The right half of a demolition machine's turret needs a cover over a slew motor and a grease pump. Origin on the slew axis at floor level: x right, y forward, z up.

- The arm and its hoses move within x 112. The turret plate's top is at z 688.
- Inside: the motor reaches x 223 and z 943, with hoses around it.
- Everything must turn within 440 mm of the axis.
- M8 nuts behind bracket faces that lean in 17 degrees toward the bottom, all at z 727: two at x 361, y ±35; the same pair turned 60 degrees forward about the axis; one at (245, -250).
- A work lamp behind the cover at (188, 325, 862) looks 60 degrees forward of x and 8 degrees up: four 24 mm lenses on a 44 mm circle, M5 screws 80 mm apart in a square.
- Rubble dust, sun, rain, knocks.
- 150 a year, with hardly any tooling money.

At 150 a year a thermoformed shell pays: the form has one side and is cheap, and 3 mm ABS gives way to a knock where thin steel would stay dented. Bare ABS chalks and turns brittle in the sun, so the sheet must have a yellow cap layer of ASA on its outside. It then needs no paint.

The shell is open below and toward the arm, and comes off its form sideways. That decides the shape. The top falls 3 degrees outward and the rear wall closes in by 3 degrees, so both have draft. The side may then have a belt at z 795, tucked in 17 degrees below it to lie on the brackets and leaning 8 degrees above it for the lamp. A form that drew upward would lock on this belt.

Two flat faces, to the side and 60 degrees forward, take two of the brackets and the lamp; five 9 mm holes take the M8 screws. Radii of 40 and 50 mm at belt and top keep the sheet from thinning sharply at these edges. It still thins all over: about 0.204 m² across the form's open side stretches into about 0.51 m² of shell and trimmed-off floor, 2.5 times as much. Walls of 3 mm on average thus need a sheet of 3 x 2.5 = 7.5 mm, so it must be ordered 8 mm thick. The inner edge stands at x 117, 5 mm clear of the arm's hoses.

CAD program (build123d, mm):

```python
"""Hood right."""

import math
from collections import namedtuple
from functools import cache
from build123d import *

CLEAR = {3: 3.4, 4: 4.5, 5: 5.5, 6: 6.6, 8: 9, 10: 11, 12: 13.5, 16: 17}
HOOD_R, HOOD_SLOT, HOOD_BOTTOM, HOOD_BELT, HOOD_TOP, HOOD_T = 385, 117, 700, 795, 1018, 3
HOOD_REAR, HOOD_REAR_R, HOOD_FRONT_R, HOOD_EDGE_R, HOOD_BELT_R = -292, 255, 270, 50, 40
HOOD_TUCK, HOOD_LEAN = 17, 8  # below the belt and above it
HOOD_FALL, HOOD_DIP = 3, 5  # of the top: outward and forward
HOOD_DRAFT = 3  # of the rear wall
HOOD_FACETS = (0, 60)  # the flat faces that are screwed down; the second takes the lamp
HOOD_SCREW_DOWN, HOOD_SCREW_X = 72, 35
HOOD_STAY = -60  # where the rear corner is screwed down
LAMP_UP, LAMP_WINDOW, LAMP_PCD, LAMP_SCREW = 68, 25, 44, 40
Eye = namedtuple("Eye", "x y r")


def polar(r, angle, origin=(0, 0)):
    return origin[0] + r * math.cos(math.radians(angle)), origin[1] + r * math.sin(math.radians(angle))


def heading(a, b):
    return math.degrees(math.atan2(b[1] - a[1], b[0] - a[0]))


def circle_of(d, count, first=0):
    return [polar(d / 2, first + 360 * k / count) for k in range(count)]


def grid(xs, ys):
    return [(x, y) for x in xs for y in ys]


def both(v):
    return -v, v


def outline(*nodes):
    """A face from corners (x, y), rounded corners (x, y, r) and eyes, which the edge wraps round."""
    if sum(a[0] * b[1] - b[0] * a[1] for a, b in zip(nodes, nodes[1:] + nodes[:1])) < -1e-6:
        nodes = nodes[::-1]
    wrap = [n.r if isinstance(n, Eye) else 0 for n in nodes]
    ways = [heading(a, b) + math.degrees(math.asin((ra - rb) / math.dist(a[:2], b[:2])))
            for a, b, ra, rb in zip(nodes, nodes[1:] + nodes[:1], wrap, wrap[1:] + wrap[:1])]
    turns = []
    for k, n in enumerate(nodes):
        way, turn = ways[k - 1], (ways[k] - ways[k - 1] + 180) % 360 - 180
        if wrap[k]:
            turns.append([polar(n.r, way - 90 + turn % 360 * f, n) for f in (0, 0.5, 1)])
        elif len(n) > 2 and n[2]:
            side = math.copysign(90, turn)
            centre = polar(n[2], way + side, polar(-n[2] * math.tan(math.radians(abs(turn) / 2)), way, n))
            turns.append([polar(n[2], way - side + turn * f, centre) for f in (0, 0.5, 1)])
        else:
            turns.append([tuple(n[:2])])
    edges = []
    for here, after in zip(turns, turns[1:] + turns[:1]):
        if len(here) == 3:
            edges.append(Edge.make_three_point_arc(*here))
        if math.dist(here[-1], after[0]) > 1e-6:
            edges.append(Edge.make_line(here[-1], after[0]))
    return Face(Wire(edges))


def disc(d, x=0, y=0):
    return Face(Wire.make_circle(d / 2, Plane((x, y, 0))))


def side(x):
    """Sketch plane seen from the right: its x is the machine's y, its y is up."""
    return Plane((x, 0, 0), (0, 1, 0), (1, 0, 0))


def level(z):
    return Plane.XY.offset(z)


def pad(faces, depth, plane=Plane.XY, mode=Mode.ADD):
    extrude([plane * f for face in (faces if isinstance(faces, list) else [faces]) for f in face.faces()], depth, dir=plane.z_dir, mode=mode)


def pocket(faces, depth, plane=Plane.XY):
    pad(faces, depth, plane, Mode.SUBTRACT)


def holes(points, d, depth, plane=Plane.XY):
    pocket([disc(d, *p[:2]) for p in points], depth, plane)


def hood_facet(angle, tilt):
    """A flat face of the hood, from its middle on the belt: x runs along the belt, y up the face, z outward."""
    return Plane((*polar(HOOD_R, angle), HOOD_BELT), (*polar(1, angle + 90), 0), (*polar(math.cos(math.radians(tilt)), angle), math.sin(math.radians(tilt))))


def hood_screws(angle):
    return hood_facet(angle, -HOOD_TUCK), grid(both(HOOD_SCREW_X), [-HOOD_SCREW_DOWN])


def hood_stay(s):
    """Takes the side face's place round to the rear corner of the hood on the side s."""
    draft = math.radians(HOOD_DRAFT)
    centre = (s * (HOOD_R - HOOD_REAR_R), HOOD_REAR + HOOD_REAR_R * (1 - math.sin(draft)) / math.cos(draft))
    return Pos(*centre) * Rot(0, 0, 90 - s * (90 - HOOD_STAY)) * Pos(HOOD_REAR_R - HOOD_R, 0)


def hood_fixings(s):
    """Each face of a hood that is screwed down, with its screws."""
    side_face, _ = hood_screws(0)
    return [*[hood_screws(90 - s * (90 - angle)) for angle in HOOD_FACETS], (Plane(hood_stay(s) * side_face.location), [(0, -HOOD_SCREW_DOWN)])]


LAMP_FACE = Plane(hood_facet(HOOD_FACETS[1], HOOD_LEAN).location * Pos(0, LAMP_UP))
LAMP_SCREWS, LAMP_LENSES = grid(both(LAMP_SCREW), both(LAMP_SCREW)), circle_of(LAMP_PCD, 4, 45)


@cache
def hood_body(wall, past):
    """The right hood as a solid, less a wall; it runs on past its open edges."""
    lean, tuck = math.radians(HOOD_LEAN), math.radians(HOOD_TUCK)
    belt = HOOD_BELT + wall * (1 / math.cos(tuck) - 1 / math.cos(lean)) / (math.tan(tuck) + math.tan(lean))
    inset = wall / math.cos(lean) + (belt - HOOD_BELT) * math.tan(lean)
    r, corner = HOOD_R - inset, math.tan(math.radians(HOOD_FACETS[1] / 2))
    plan = level(belt) * outline((-100, HOOD_REAR + inset - (r + 100) * math.tan(math.radians(HOOD_DRAFT))), (r, HOOD_REAR + inset, HOOD_REAR_R - inset), (r, r * corner, HOOD_FRONT_R - inset), (-100, r * corner + (r + 100) * corner))
    top = Plane(Pos(HOOD_SLOT, 0, HOOD_TOP) * Rot(-HOOD_DIP, HOOD_FALL, 0))
    with BuildPart() as p:
        extrude(plan, 280, dir=(0, 0, 1), taper=HOOD_LEAN)
        add(Solid.extrude_taper(plan, Vector(0, 0, HOOD_BOTTOM - past - belt), HOOD_TUCK))
        split(bisect_by=top.offset(-wall), keep=Keep.BOTTOM)
        shown = lambda e: e.center().X > -40
        fillet(p.faces().sort_by(Axis.Z)[-1].edges().filter_by(shown), HOOD_EDGE_R - wall)
        fillet(p.edges().filter_by(shown).filter_by(lambda e: abs((e @ 0).Z - belt) + abs((e @ 1).Z - belt) < 0.01), HOOD_BELT_R - wall)
        split(bisect_by=side(HOOD_SLOT - past), keep=Keep.TOP)
    return p.part


@cache
def make_hood(hand):
    with BuildPart() as p:
        add(hood_body(0, 0))
        add(hood_body(HOOD_T, 30), mode=Mode.SUBTRACT)
        holes(LAMP_LENSES, LAMP_WINDOW, 10, LAMP_FACE.offset(-5))
        holes(LAMP_SCREWS, CLEAR[5], 10, LAMP_FACE.offset(-5))
        for face, spots in hood_fixings(1):
            holes(spots, CLEAR[8], 10, face.offset(-5))
        if hand == "left":
            mirror(about=Plane.YZ, mode=Mode.REPLACE)
    return p.part


result = make_hood('right')
```
